Under the lower shelf of a drinks cart, each caster needs a short foot that also clamps the shelf to the leg above.

Requirements:
- The shelf's underside lies 82 mm above the seat of the caster socket, and the seat 60 mm above the floor.
- An M8 stud on the same axis hangs 13.4 mm below the shelf. The foot is turned onto it by hand, repeatedly, and squeezes the shelf against a 30 mm flat above.
- The bought caster socket is a barbed nylon sleeve for an 11 mm hole, 23 mm long, with an 18 mm flange that bears on the foot.
- Side force at the floor: 50 N. Weight: up to 140 N.
- Indoor use, black, in keeping with classical turned legs.
- 12,000 a year.

The side force has a long lever: 50 N × 142 mm = 7.1 Nm where the foot meets the shelf. The top is therefore a 32 mm drum with a broad flat face.

I turn it from beech and lacquer it black. Wood threads would wear under repeated fitting, so the top is bored 12 mm, 22 mm deep, for a flanged M8 insert 20 mm long. A 1 mm spot face lets the flange lie flush, and the drum leaves 10 mm of wood round the bore.

The bottom has an 11 mm hole, 24 mm deep, 1 mm more than the socket needs, so the flange seats first. The neck round it is 22 mm, which leaves 5.5 mm of wall against the barbs. A 32 mm ball has its widest point in the solid wood between the two bores. The neck above it sees 50 N × 110 mm, about 5 MPa.

CAD program (CadQuery, mm):

```python
"""Foot."""

from itertools import pairwise
from math import asin, atan2, cos, dist, radians, sin, tan
import cadquery as cq

INSERT_FLANGE_D = 16
INSERT_FLANGE_T = 1
SPOT_D = INSERT_FLANGE_D + 1  # the spot face stops an insert with its flange flush
FOOT_L = 82
FOOT = [(0, 0, 0), (5, 14, 5), (8, 14, 8), (17, 11, -4), (20, 11, -4), (35, 16, 18), (50, 11, -4),
        (FOOT_L - 21, 16, 9), (FOOT_L - 1, 16, 1), (FOOT_L, 0, 0)]
FOOT_INSERT_HOLE = 12
FOOT_INSERT_DEPTH = 22
SOCKET_D = 11
SOCKET_L = 23
SOCKET_DEPTH = SOCKET_L + 1


def tangents(arcs):
    """The straight runs (start, end) that link arcs (x, y, radius) like a belt; a positive radius turns left."""
    runs = []
    for (x0, y0, r0), (x1, y1, r1) in pairwise(arcs):
        heading = atan2(y1 - y0, x1 - x0) + asin(round((r0 - r1) / dist((x0, y0), (x1, y1)), 12))
        right_x, right_y = sin(heading), -cos(heading)
        runs.append(((x0 + right_x * r0, y0 + right_y * r0), (x1 + right_x * r1, y1 + right_y * r1)))
    return runs


def centres(rows):
    """The arcs of a turning's rows."""
    return [(r - curve, z, curve) for z, r, curve in rows]


def turning(rows):
    """A solid turned about z."""
    arcs = centres(rows)
    profile = cq.Workplane("XZ").moveTo(*arcs[0][:2])
    for (_, _, radius), (start, end) in zip(arcs, tangents(arcs)):
        if radius:
            profile = profile.tangentArcPoint(start, relative=False)
        profile = profile.lineTo(*end)
    return profile.close().revolve(360, (0, 0, 0), (0, 1, 0))


def drilled(d, depth):
    """The room that a 118 degree drill leaves, from z = 0 upward."""
    return turning([(0, 0, 0), (0, d / 2, 0), (depth, d / 2, 0), (depth + d / 2 / tan(radians(59)), 0, 0)])


insert_hole = (
    drilled(FOOT_INSERT_HOLE, FOOT_INSERT_DEPTH)
    .rotate((0, 0, 0), (1, 0, 0), 180)
    .translate((0, 0, FOOT_L))
)
spot_face = cq.Workplane("XY", origin=(0, 0, FOOT_L)).circle(SPOT_D / 2).extrude(-INSERT_FLANGE_T)

result = (
    turning(FOOT)
    .cut(drilled(SOCKET_D, SOCKET_DEPTH))
    .cut(insert_hole)
    .cut(spot_face)
)
```
